A U-shaped rod handle has to be joined to the 1 mm stainless wall of a cooking vessel, 302 mm in outside diameter, without piercing it. This part spreads the handle's load over the wall. The handle's two legs are 9.5 mm thick, level and parallel, 104 mm apart, and end 144.5 mm from the vessel's axis, measured along the legs. A hand lifts 140 N midway between them, 207 mm from the axis.

On one of the vessels only 35 mm of straight wall height is free. The part gets hot and wet, is washed daily and is touched by hands; 40,000 are needed a year.

Welded directly, each leg would pry at the thin wall over its own 9.5 mm. A curved plate of 2 mm 304 lengthens that lever. It is 143 mm long and 34 mm high, which fits the 35 mm of free wall. Its top edge bears on the wall while the lowest weld pulls 29.5 mm below, so about 155 N acts at each leg.

A conical boss round each leg stands clear of the wall. The leg passes through a 9.7 mm hole and comes out 0.5 mm behind, where it is welded all round before the plate goes on.

Three weld projections surround each boss, above, below and beyond it; they leave 0.3 mm dimples in front. Two ribs stiffen the 26 mm waist.

At 40,000 a year, one die that curves and embosses the blank is worth its price. The front edge is rounded 0.6 mm for the hand.

CAD program (CadQuery, mm):

```python
"""Handle plate."""

from math import asin, cos, hypot, radians, sin, sqrt, tan
import cadquery as cq

BODY_R = 151  # outside of either vessel's wall; the mouth is the 30 cm cookware size
RIM_R = 159
LEG_Y = 52  # half the distance between the legs
PLATE_T = 2  # its back lies on the vessel's wall
PLATE_EDGE = 0.6  # tumbled and polished round
PAD_Y, PAD_R = 54.5, 17  # the round ends
WAIST_W = 26
WAIST_BLEND = 200
BOSS_X = 147  # the bosses' tops, from the vessel's axis
BOSS_R = 6.6
BOSS_SLOPE = 30  # off the legs' axis
BOSS_BEND, BOSS_ROOT = 2.5, 1
LEG_HOLE = 9.7
RIB_Z, RIB_H, RIB_R = 6, 1, 5  # two stiffening ribs along the waist
RIB_ARC = 22  # degrees round the vessel
SPOT_CIRCLE = 12.5  # about each pad's centre: projection welds above, beyond and below the boss
SPOT_R, SPOT_DEPTH = 3, 0.3  # the dimple that each projection leaves in front
PROJECTION_H = 0.8  # on the back, until the weld sets it down into a nugget 4.5 across


def plate_outline():
    """Two round pads and a waist."""
    reach, rise = WAIST_BLEND + PAD_R, WAIST_BLEND + WAIST_W / 2
    run = sqrt(reach**2 - rise**2)
    flat_y, flat_z = PAD_Y - run, WAIST_W / 2  # where the straight waist ends
    pad_y, pad_z = PAD_Y - PAD_R * run / reach, PAD_R * rise / reach  # where the blend meets the pad
    return (
        cq.Workplane("YZ")
        .moveTo(-flat_y, flat_z)
        .lineTo(flat_y, flat_z)
        .tangentArcPoint((pad_y, pad_z), relative=False)
        .threePointArc((PAD_Y + PAD_R, 0), (pad_y, -pad_z))
        .tangentArcPoint((flat_y, -flat_z), relative=False)
        .lineTo(-flat_y, -flat_z)
        .tangentArcPoint((-pad_y, -pad_z), relative=False)
        .threePointArc((-PAD_Y - PAD_R, 0), (-pad_y, pad_z))
        .tangentArcPoint((-flat_y, flat_z), relative=False)
        .close()
    )


def plate_form(under, welded=True):
    """The solid behind the plate's front (under = 0) or its back (under = PLATE_T), about the vessel's axis.
    Until it is welded, its projections stand up."""
    slope, depth = radians(BOSS_SLOPE), 2 * BOSS_R + BOSS_BEND
    top_r, rib_x = BOSS_R - under * (1 - sin(slope)) / cos(slope), BODY_R + PLATE_T + RIB_H - RIB_R
    top_x, wall_r = BOSS_X - under, BODY_R + PLATE_T - under

    boss = (
        cq.Workplane("XY")
        .polyline([(top_x - depth, 0), (top_x, 0), (top_x, top_r), (top_x - depth, top_r + depth * tan(slope))])
        .close()
        .revolve(360, (0, 0, 0), (1, 0, 0))
        .faces(">X")
        .edges()
        .fillet(BOSS_BEND - under)
    )
    wall = cq.Workplane("XY").cylinder(4 * PAD_R, wall_r).rotate((0, 0, 0), (0, 0, 1), 180)

    def at_root(edge):
        """Whether the edge is one where a boss rises from the wall."""
        p = edge.positionAt(0.5)
        return p.x > 0 and abs(p.z) < PAD_R and abs(hypot(p.x, p.y) - wall_r) < 0.01

    form = (
        boss.translate((0, LEG_Y, 0))
        .union(boss.translate((0, -LEG_Y, 0)))
        .union(wall)
        .edges()
        .filter(at_root)
        .fillet(BOSS_ROOT + under)
    )

    for z in (-RIB_Z, RIB_Z):
        rib = (
            cq.Workplane("XZ")
            .moveTo(rib_x, z)
            .circle(RIB_R - under)
            .revolve(RIB_ARC, (0, 0, 0), (0, 1, 0))
            .rotate((0, 0, 0), (0, 0, 1), -RIB_ARC / 2)
        )
        form = form.union(rib)
        end = (
            cq.Workplane("XY")
            .sphere(RIB_R - under)
            .rotate((0, 0, 0), (0, 0, 1), 180)
            .translate((rib_x, 0, z))
        )
        for angle in (-RIB_ARC / 2, RIB_ARC / 2):
            form = form.union(end.rotate((0, 0, 0), (0, 0, 1), angle))

    if not (under and welded):
        centres = spot_centres(under + (SPOT_DEPTH if welded else PROJECTION_H))
        form = form.cut(cq.Workplane("XY").pushPoints(centres).sphere(SPOT_R))
    return form


def spot_centres(depth):
    """Three weld projections round each boss: the centres of balls sunk so deep under the plate's front."""
    front = BODY_R + PLATE_T
    r = front + SPOT_R - depth
    spots = [(PAD_Y, SPOT_CIRCLE), (PAD_Y + SPOT_CIRCLE, 0), (PAD_Y, -SPOT_CIRCLE)]
    return [(r * cos(asin(y / front)), side * r * y / front, z) for y, z in spots for side in (-1, 1)]


welded = True  # as it sits on the vessel; False gives the plate as pressed, with its projections standing

plate = (
    plate_outline()
    .pushPoints([(-LEG_Y, 0), (LEG_Y, 0)])
    .circle(LEG_HOLE / 2)
    .extrude(RIM_R)
    .intersect(plate_form(0, welded))
)
front = max(plate.faces().vals(), key=lambda face: len(face.innerWires()))
plate = plate.newObject(front.outerWire().Edges()).fillet(PLATE_EDGE)
plate = plate.cut(plate_form(PLATE_T, welded))

result = plate
```
